Four wheels at the tail of a telescopic slide run between two tracks of 450 HB steel, one above and one below, whose faces are 64 mm apart. The tracks are 54 mm wide, and their edges lie 6.2 mm outward of the middle of each wheel. Each wheel sits on the outer ring of a ball bearing, 52 mm in diameter and 20.6 mm wide, and must not project beyond its sides. A wheel may touch only one track at a time, with about 0.3 mm of play. When the arm is folded aside, the slide twists, the axle tilts by up to 7 mrad, and one wheel carries as much as 4.6 kN. Movement is slow and by hand, with no lubrication on the tracks. The yearly need is 80.

The bearing and the tracks leave a ring less than 6 mm thick under 4.6 kN, so the tread must be hard. The wheel is turned from 42CrMo4 tube, hardened to 50 HRC, and ground on bore and tread.

The tread is 63.7 mm in diameter, 0.3 mm less than the space between the tracks. The bore is 52.04 mm, a slip fit for retaining compound, since a press fit in so thin a ring would squeeze the bearing. The width is 20 mm, just inside the bearing's 20.6.

The tread is crowned to a 300 mm radius. A tilt of 7 mrad then moves the contact 300 × 0.007 = 2.1 mm outward, and under 4.6 kN the contact is about 2.8 mm long to either side (Hertz), so it ends at 4.9 mm. That is well inside the 10 mm half width, so the wheel's edge doesn't dig into the track, and also inside the track's own edge, 6.2 mm from the wheel's middle. With a flatter crown of 500 mm the contact would move 3.5 mm, be 3.5 mm long to either side and end at 7.0 mm, 0.8 mm past the track's edge, which would press into the tread. Chamfers of 0.8 mm lead the bearing in from either side.

The part in CadQuery (millimetres):

```python
"""Tail wheel. All four run under the upper track; when the folded forearm twists the slide, those of one side drop to the lower. The tread is crowned."""

import cadquery as cq

SLIP = 0.04
LEAD = 0.8  # lead-in chamfer
BOOM_W = 80
BOOM_WALL = 6
BOOM_BORE = BOOM_W - 2 * BOOM_WALL
TRACK_T = 2
BEARING_D = 52
TAIL_WHEEL_PLAY = 0.3
TAIL_WHEEL_W = 20
TAIL_CROWN = 300  # keeps the contact on the track when the axle tilts
TAIL_WHEEL_D = BOOM_BORE - 2 * TRACK_T - TAIL_WHEEL_PLAY


def band(d, start, end, c0=LEAD, c1=LEAD):
    """Section points of one diameter with chamfered ends; a negative chamfer opens a bore."""
    way = 1 if end > start else -1
    first = [(d - 2 * c0, start), (d, start + way * abs(c0))] if c0 else [(d, start)]
    last = [(d, end - way * abs(c1)), (d - 2 * c1, end)] if c1 else [(d, end)]
    return first + last


section = [*band(TAIL_WHEEL_D + 0.2, 0, TAIL_WHEEL_W), *band(BEARING_D + SLIP, TAIL_WHEEL_W, 0, -LEAD, -LEAD)]
profile = (
    cq.Sketch()
    .polygon([(d / 2, z) for d, z in section + section[:1]])
    .push([(TAIL_WHEEL_D / 2 - TAIL_CROWN, TAIL_WHEEL_W / 2)])
    .circle(TAIL_CROWN, mode="i")
    .reset()
    .clean()
)
wheel = cq.Workplane("XZ").placeSketch(profile).revolve(360, (0, 0, 0), (0, 1, 0))

result = wheel
```
